Where a 7 mm round cable leaves a motor for its junction box, a soft part must seal the cable and hold it against a light pull. It sits in a round hole 11 mm across. Its floor is a flat metal face with an 8 mm opening for the cable; from above, a screwed bush with an 8 mm bore comes down and stops 4 mm from that floor. Oil and coolant may reach it, at up to 100 C. Each motor has two such exits, so 20,000 are used a year.

The bush's stop fixes the squeeze, so a plain ring is enough: it is 4.8 mm high and is pressed to 4, or 17%. NBR stands oil and coolant, and a ring like this is compression moulded many at a time.

The outside is 11.1 mm and the bore 6.9, so it is 0.1 tight in the hole and on the cable before the bush is turned. Rubber doesn't shrink in volume. As it gets shorter it closes on the jacket, and the surplus bulges into the two 8 mm openings. Whether the bush then reaches its stop with a fitter's torque, on a hard jacket too, is to be tested.

The model, in CadQuery:

```python
"""Cable grip."""

import cadquery as cq

BUSH_THREAD = 12
BUSH_PITCH = 1
GRIP_L, GRIP_FIT = 4.8, 0.1  # each entry is a gland: the bush presses the grip to 4 against the motor's seat, and the grip closes on the cable
SHEATH_D = 7

outside = BUSH_THREAD - BUSH_PITCH + GRIP_FIT
bore = SHEATH_D - GRIP_FIT

result = cq.Workplane("XY").circle(outside / 2).circle(bore / 2).extrude(GRIP_L)
```
